- Guides a sliding safety shutter behind a two-pin socket and shields the live contacts behind it. Three per travel adapter, 600,000 a year.
- Datum: centre of the socket face; y is the shutter's travel, z runs inward.
- Room: a 39 mm circle, narrowed by four ribs on the socket face to x ±16.2 and y -5.7 to 16.6. It runs from z 1.5 to 11.9, where the housing bears on the tray's back, as does a live strap in the adapter's UK module. The contacts start at z 12.05.
- Shutter: x ±14.7, y -4.3 to 4.6 when shut, its back at z 10. It travels 8.6 mm. Its back corners are cut to an arc, which when open has a radius of 18.05 mm about the datum. A keel 1.2 mm wide reaches z 10.85 and runs on behind the shutter, to y 6.6 when shut.
- If one pin is pushed in alone, the shutter rocks; it must then be unable to slide.
- Spring: 3 mm across, axis at z 3.2, 0.4 to 1.4 N. Its fixed end is at y 15.45.
- Pins pass at x ±6.35 (1.5 mm blades in slots 8.5 and 6.8 mm long), ±9.3 (4 mm round) and ±11.1 (6.35 x 4 mm, long side along x).
- V-0.

The tray is the last barrier before live metal, so it is PC V0, injection moulded in one piece. Its floor and walls are 1.05 mm thick, and its back stops at z 11.9, short of the contacts.

T-shaped openings in the floor take all three pin types. Their edges are sloped, so a pin that arrives off centre is led in.

Blocks inside the end walls stop the shutter after 8.6 mm. The far block is hollowed as a cradle for the spring and slotted for the keel. Two low rails guide the keel, so the shutter can't skew.

Two small ledges stand just beyond the shut shutter, 11.7 mm either side of centre. They end 0.45 mm behind its back. A level shutter slides over them; a rocked one drops a wing against a ledge and stays shut.

The part in CadQuery (millimetres):

```python
"""Shutter tray."""

import math

import cadquery as cq

FACE = 1.5
DRAFT = 0.6
SLOT_IN = 5.35
SLOT_STEP = 7.35
SLOT_UK = 14.55
SLOT_PIN = 4.5
SLOT_FLATS = (8.5, 6.8)  # NEMA 1-15 neutral and line; the UK and Australian plugs keep that polarity
TRAY_X, TRAY_FRONT, TRAY_BACK, TRAY_R, TRAY_WALL, TRAY_TOP = 16.1, -5.6, 16.5, 19.3, 1.05, 11.9
SHUTTER_FRONT = -4.3
SHUTTER_BACK = 4.6
WING = 10
TRAVEL = 8.6
HUB = 3
KEEL = 1.2
LEDGE_X = 11.7
LEDGE_GAP = 0.45
SPRING_D = 3
SPRING_Z = FACE + 1.7
SPRING_TO = TRAY_BACK - TRAY_WALL
SIDES = (1, -1)


def ribs(places, length, width, z0, z1, draft=DRAFT):
    """Rectangular ribs from z0 to z1, narrowing by the mould's draft."""
    return (
        cq.Workplane("XY", origin=(0, 0, z0))
        .pushPoints(places)
        .rect(length, width)
        .extrude(z1 - z0, taper=draft)
    )


def block(x0, x1, y0, y1, z0, z1, draft=DRAFT):
    return ribs([((x0 + x1) / 2, (y0 + y1) / 2)], abs(x1 - x0), abs(y1 - y0), z0, z1, draft)


def aperture(side, flat, z0, z1, reach):
    """T-shaped opening for NEMA 1-15 blades, EN 50075 pins and UK pins"""
    return (
        cq.Workplane("XY", origin=(0, 0, z0))
        .polyline([
            (side * SLOT_IN, -flat / 2),
            (side * SLOT_STEP, -flat / 2),
            (side * SLOT_STEP, -SLOT_PIN / 2),
            (side * reach, -SLOT_PIN / 2),
            (side * reach, SLOT_PIN / 2),
            (side * SLOT_STEP, SLOT_PIN / 2),
            (side * SLOT_STEP, flat / 2),
            (side * SLOT_IN, flat / 2),
        ])
        .close()
        .extrude(z1 - z0)
        .edges("|Z")
        .fillet(0.3)
    )


def tray_body(inset, z0, z1):
    """The tray's outline, a rectangle with its back corners cut by a circle, drawn up from z0 to z1."""
    x, front, back, r = TRAY_X - inset, TRAY_FRONT + inset, TRAY_BACK - inset, TRAY_R - inset
    arc_x, arc_y = math.sqrt(r**2 - back**2), math.sqrt(r**2 - x**2)
    mid = r * math.sqrt(0.5)
    return (
        cq.Workplane("XY", origin=(0, 0, z0))
        .moveTo(-x, front)
        .lineTo(x, front)
        .lineTo(x, arc_y)
        .threePointArc((mid, mid), (arc_x, back))
        .lineTo(-arc_x, back)
        .threePointArc((-mid, mid), (-x, arc_y))
        .close()
        .extrude(z1 - z0, taper=DRAFT)
    )


floor, stop, lead = TRAY_TOP - TRAY_WALL, SHUTTER_BACK + TRAVEL, 0.55
tray = tray_body(0, FACE, TRAY_TOP).cut(tray_body(TRAY_WALL, FACE, floor))

for side, flat in zip(SIDES, SLOT_FLATS):
    tray = tray.cut(aperture(side, flat, floor, TRAY_TOP, SLOT_UK))  # their rims shield the tips of the contacts' leaves
for side, flat in zip(SIDES, SLOT_FLATS):  # lead-ins
    tray = tray.cut(
        block(side * (SLOT_IN - lead), side * (SLOT_STEP + lead), -flat / 2 - 0.2, flat / 2 + 0.2, floor, TRAY_TOP - 0.3, 40)
    ).cut(
        block(side * SLOT_IN, side * (SLOT_UK + 0.2), -SLOT_PIN / 2 - lead, SLOT_PIN / 2 + lead, floor, TRAY_TOP - 0.3, 40)
    )

rails = [(side * (KEEL / 2 + 0.75), (SHUTTER_FRONT + stop) / 2) for side in SIDES]  # guide the keel, so that the shutter can't skew
ledges = [(side * LEDGE_X, SHUTTER_BACK + 0.9) for side in SIDES]
tray = (
    tray
    .union(block(-HUB, HUB, TRAY_FRONT + 0.5, SHUTTER_FRONT, floor, FACE + 0.5))  # stop when shut
    .union(block(-HUB, HUB, stop, SPRING_TO + 0.5, floor, FACE + 0.5))  # stop when open, and the spring's cradle
    .cut(block(-SPRING_D / 2 - 0.2, SPRING_D / 2 + 0.2, stop - 1, SPRING_TO, FACE, SPRING_Z + SPRING_D / 2 + 0.1))
    .cut(block(-KEEL / 2 - 0.25, KEEL / 2 + 0.25, stop - 1, SPRING_TO, FACE, floor))  # slot for the keel
    .union(ribs(rails, 1.2, stop - SHUTTER_FRONT + 1, floor, floor - 0.6))
    .union(ribs(ledges, 2, 1.2, floor, WING + LEDGE_GAP))  # ledges catch a rocked wing
)

result = tray
```
